A motor's encoder room needs a removable lid that keeps coolant spray out, to IP54. The room's end face is a flat ring, 117 mm inside and 127.6 outside. Four M4 threads sit in bosses inside that ring, 53.5 mm from the axis, 30° above and below the horizontal on both sides. The bosses end level with the face. Inside, the tallest screw heads stop 1.4 mm short of it, within 38 mm of the axis. The cover carries no load beyond its seals. It runs at about 95 °C and may add up to 30 mm to the motor's length. We make 2,000 a year.

The cover is die cast to size in A380, so that grooves and countersinks need no machining. It is 5 mm thick at the rim and screws, and dished to a 2.5 mm web between them, which also gives the screw heads inside more air.

The main O-ring, 118 x 1.5, lies in a groove 1.15 mm deep in the seat and is squeezed by 23 %. The groove's inner wall stretches it by 1.4 %, so it stays on the cover during fitting. The four screws lie inside the sealed ring, so water could creep along their threads. Each hole therefore has its own seat, 0.8 mm deep, for an O-ring of 1 mm cord.

Four short arcs, 116.4 mm across, centre the cover in the 117 mm bore and leave the bosses free.

CAD program (OpenSCAD, mm):

```openscad
// Rear cover. A dish with an O-ring groove in its seat; z = 0 lies on the encoder room's end face, and z runs outward.

$fn = 180;
eps = 0.01;

CLEAR_M4 = 4.5;
LEAD_IN = 0.5;
REAR_END_D = 127.6;
COVER_SCREW_R = 53.5;
COVER_ANGLES = [30, 150, 210, 330];
COVER_T = 5;
COVER_EDGE = 3;
COVER_WEB = 2.5;
COVER_DISH_D = 112;
COVER_PILOT_D = 116.4;
COVER_PILOT_H = 2;
O_GROOVE_W = 2.1;
O_GROOVE_DEEP = 1.15;
O_GROOVE_D = 119.6;  // the groove's inner wall stretches the ring by 1.4 %, so that it stays on the cover
SCREW_RING_SEAT = 6.35;
SCREW_RING_DEEP = 0.8;
SINK_D = 9;  // for an ISO 10642 M4 screw

r = REAR_END_D / 2;
groove = (O_GROOVE_D + O_GROOVE_W) / 2;
dish = COVER_DISH_D / 2;
pilot = COVER_PILOT_D / 2;

function unit(v) = v / norm(v);

// Arc that rounds corner p between its neighbours a and b.
function fillet(a, p, b, radius, steps = 12) =
    let (
        u = unit(a - p),
        v = unit(b - p),
        half = acos(u * v) / 2,
        centre = p + unit(u + v) * radius / sin(half),
        from = p + u * radius / tan(half) - centre,
        to = p + v * radius / tan(half) - centre,
        start = atan2(from[1], from[0]),
        turn = (atan2(to[1], to[0]) - start + 540) % 360 - 180
    )
    [for (i = [0 : steps])
        let (angle = start + turn * i / steps)
        centre + radius * [cos(angle), sin(angle)]];

module dished_disc() {
    top = [0, COVER_T];
    rim = [r - 0.2, COVER_T];
    seat = [r, 0];
    dish_mouth = [dish, 0];
    dish_corner = [dish - 0.2, COVER_T - COVER_WEB];
    dish_floor = [0, COVER_T - COVER_WEB];

    rotate_extrude()
        polygon(concat(
            [top],
            fillet(top, rim, seat, COVER_EDGE),
            [
                seat,
                [groove + O_GROOVE_W / 2 + 0.1, 0],
                [groove + O_GROOVE_W / 2 - 0.1, O_GROOVE_DEEP],
                [groove - O_GROOVE_W / 2 + 0.1, O_GROOVE_DEEP],
                [groove - O_GROOVE_W / 2 - 0.1, 0],
                dish_mouth
            ],
            fillet(dish_mouth, dish_corner, dish_floor, 1),
            [dish_floor]
        ));
}

module pilot_arc() {
    rotate([0, 0, -18])
        rotate_extrude(angle = 36)
            polygon([
                [dish, eps],
                [pilot, eps],
                [pilot, 0],
                [pilot - 0.1, -COVER_PILOT_H + LEAD_IN],
                [pilot - 0.6, -COVER_PILOT_H],
                [dish + 0.15, -COVER_PILOT_H],
                [dish, 0]
            ]);
}

// Cast from z = 0 up to its mouth.
module countersunk_hole(top) {
    hole = CLEAR_M4 / 2;
    sink = SINK_D / 2;
    rotate_extrude()
        polygon([
            [0, 0],
            [hole, 0],
            [hole + 0.08, top - sink + hole + 0.08],
            [sink, top],
            [sink, top + eps],
            [0, top + eps]
        ]);
}

module at_screws() {
    for (angle = COVER_ANGLES)
        translate([COVER_SCREW_R * cos(angle), COVER_SCREW_R * sin(angle), 0])
            children();
}

difference() {
    union() {
        dished_disc();

        // four arcs between the bosses pilot it in the room's bore
        for (k = [0 : 3])
            rotate([0, 0, 90 * k])
                pilot_arc();

        at_screws()
            cylinder(r1 = 5, r2 = 5.3, h = COVER_T - 1);
    }

    at_screws() {
        countersunk_hole(COVER_T);
        translate([0, 0, -eps])
            cylinder(r1 = SCREW_RING_SEAT / 2, r2 = SCREW_RING_SEAT / 2 - 0.05, h = SCREW_RING_DEEP + eps);
    }
}
```
